A wafer grinder's wet space needs a floor with its front and back walls. It catches 12 l/min of deionised water with silicon slurry and leads it to a tank. x counts from the middle, y back from the machine's front, z from the ground.

- Side walls: inner faces x ±498, top z 770.
- Opening for the moving table support: coamings at x ±307 and y 70 to 1,310.
- Service hatch frame: 232 mm (x) by 272 mm (y) inside, centred on x −60, y 1,540.
- Two bearers under the floor: x ±380 to ±445, y 340 to 1,540, cut to fit your floor.
- Rear splash wall: hangs down to z 750 at y 1,703.
- Front apron: y 0 to 2, upper edge z 579.
- Tank, inside: x ±632, y 4 to 278. It pulls 200 mm forward and must still lie under the outlets, whose spouts have a 56 mm bore and a 2 mm wall and hang 67 mm down, square to your floor.

Moving parts below reach z 540. We need 24 a year.

Deionised water would rust plain steel, so this is 2 mm stainless 304. Back wall, floor, front wall and lip are one laser-cut strip, 996 mm wide and bent, which leaves no seam across the water's way.

The floor falls 1:50 toward the front, from z 591 to 557. The table's opening splits most of it into two strips 191 mm wide, so each gets its own outlet, at x ±420. The inside of the pulled-out tank ends at y 78, and the spouts lean back with the floor's slope, by 67 / 50 = 1.3 mm. At y 50 a 56 mm bore would end at y 79.3 and miss the tank's inside by 1.3 mm, on the side where the water runs in. Nor does moving it forward help: the flat floor starts at y 17.2, behind the front bend, which leaves 78 - 1.3 - 17.2 = 59.5 mm for a spout that measures 60 mm outside. So the holes are 46 mm, at y 45, and the spouts' designer is asked for 50 x 2 mm tube, still 67 mm long: these spouts end at y 45 + 25 + 1.3 = 71.3, which is 6.7 mm inside the tank. Each passes 6 l/min: 0.0001 m³/s / 0.00166 m² = 0.06 m/s.

The floor starts at y 14 and the front leans forward to y 0 at z 611. That leaves about 6 mm behind the apron's upper edge. A 20 mm lip turned inward stiffens the front rim and hides its cut edge. The back wall stands at y 1,710 and rises 20 mm past the splash wall's foot, so drips land inside.

The model, in CadQuery:

```python
"""Basin. Floor, front and back of one stainless strip, with the sides welded on; the slide's well opens in the floor."""

import cadquery as cq

SHEET = 2
BASIN_X, BASIN_Y, BASIN_Z, BASIN_TOE, BASIN_FOLD_Z, BASIN_TOP = 500, 1710, 557, 14, 611, 770
BASIN_LIP = 20
WELL_X = 305
WELL_Y = (70, 1310)
BASIN_FALL = 1 / 50
DRAIN_X = 420
DRAIN_Y = 45  # the spouts lean back, and stay over the tank when that is pulled out
DRAIN_D = 46  # the bore of the spouts, of 50 x 2 tube
HATCH = (320, 280)
HATCH_RIM = 24
HATCH_FRAME_T = 10


def floor_z(y):
    """The underside of the basin's floor."""
    return BASIN_Z + (y - BASIN_TOE) * BASIN_FALL


def on_floor(x, y):
    """A workplane on the underside of the sloping floor."""
    return cq.Workplane(cq.Plane(origin=(x, y, floor_z(y)), xDir=(1, 0, 0), normal=(0, -BASIN_FALL, 1)))


section = [(BASIN_Y, BASIN_TOP), (BASIN_Y, floor_z(BASIN_Y)), (BASIN_TOE, BASIN_Z), (0, BASIN_FOLD_Z), (0, BASIN_TOP)]

# The folded strip: a closed tube with rounded bends, opened at the top behind the front lip
basin = (
    cq.Workplane("YZ")
    .polyline(section)
    .close()
    .extrude(BASIN_X - SHEET, both=True)
    .edges("|X exc (>Y and >Z)")
    .fillet(2 * SHEET)
    .faces("|X")
    .shell(-SHEET)
)
opening = cq.Workplane("XY", origin=(0, BASIN_LIP, BASIN_TOP - 5 * SHEET)).box(
    2 * BASIN_X, BASIN_Y - SHEET - BASIN_LIP, 10 * SHEET, centered=(True, False, False)
)
basin = basin.cut(opening)

# The slide's well
well = on_floor(0, sum(WELL_Y) / 2).box(2 * (WELL_X + SHEET), WELL_Y[1] - WELL_Y[0] + 0.5, 4 * SHEET)
basin = basin.cut(well)

# The floor hatch, its length along the basin
hatchway = (
    on_floor(-60, 1540)
    .workplane(offset=SHEET + HATCH_FRAME_T)
    .placeSketch(cq.Sketch().rect(HATCH[1] - 2 * HATCH_RIM, HATCH[0] - 2 * HATCH_RIM).vertices().fillet(12))
    .extrude(-(HATCH_FRAME_T + 2 * SHEET))
)
basin = basin.cut(hatchway)

# The drains
drains = (
    on_floor(0, DRAIN_Y)
    .pushPoints([(-DRAIN_X, 0), (DRAIN_X, 0)])
    .circle(DRAIN_D / 2)
    .extrude(2 * SHEET, both=True)
)
result = basin.cut(drains)
```
